The door of our control cabinet closes against a frame, and the frame still lacks its bottom member. Without it the gasket has nothing to press on along the lower edge and IP54 is lost.

The cabinet's floor there is an 8 mm steel plate. Two upright jambs stand 864 mm apart, and their front faces set the sealing plane. The floor plate runs on 12 mm behind that plane. The gasket is foam, 3 mm thick, squeezed to 2 mm by the shut door; along the bottom it covers the band from 7 to 24 mm above the floor plate. Fans on the inside of the door hang down to 37 mm above the plate and go in and out with it.

The only load is the gasket's pressure and a knock from a tool. Make 60 a year.

All that is missing is a straight, flat face in the plane of the jambs, and a plain strip on edge gives it. It is laser-cut from 6 mm S235, so it can be welded to the floor plate and painted with it.

The height is 25 mm. The gasket ends at 24 mm, so its whole width is backed, and 12 mm remain below the fans.

The length is 863 mm, which leaves 0.5 mm at each end to drop the strip between the jambs. That gap is small enough to close when the corner is sealed.

With its front face in the sealing plane, the strip leaves 6 mm of floor plate behind it. The weld goes there, so that no bead stands in front where the foam must lie flat. There are no holes, since each would be one more leak.

The model, in FreeCAD:

```python
"""Door sill."""

import FreeCAD as App
import Part
from FreeCAD import Vector

SEAT_Z = 960
JAMB_Y = 432
SILL_H = 25


def make_door_sill():
    """Stands on the floor plate, between the jambs.

    Drawn lying flat: x runs along the strip and y is its height, with the top of the floor plate at y = 960; z = 0 is the sealing face.
    """
    return Part.makeBox(2 * (JAMB_Y - 0.5), SILL_H, 6, Vector(-JAMB_Y + 0.5, SEAT_Z, 0))


result = make_door_sill()
Part.show(result)
```
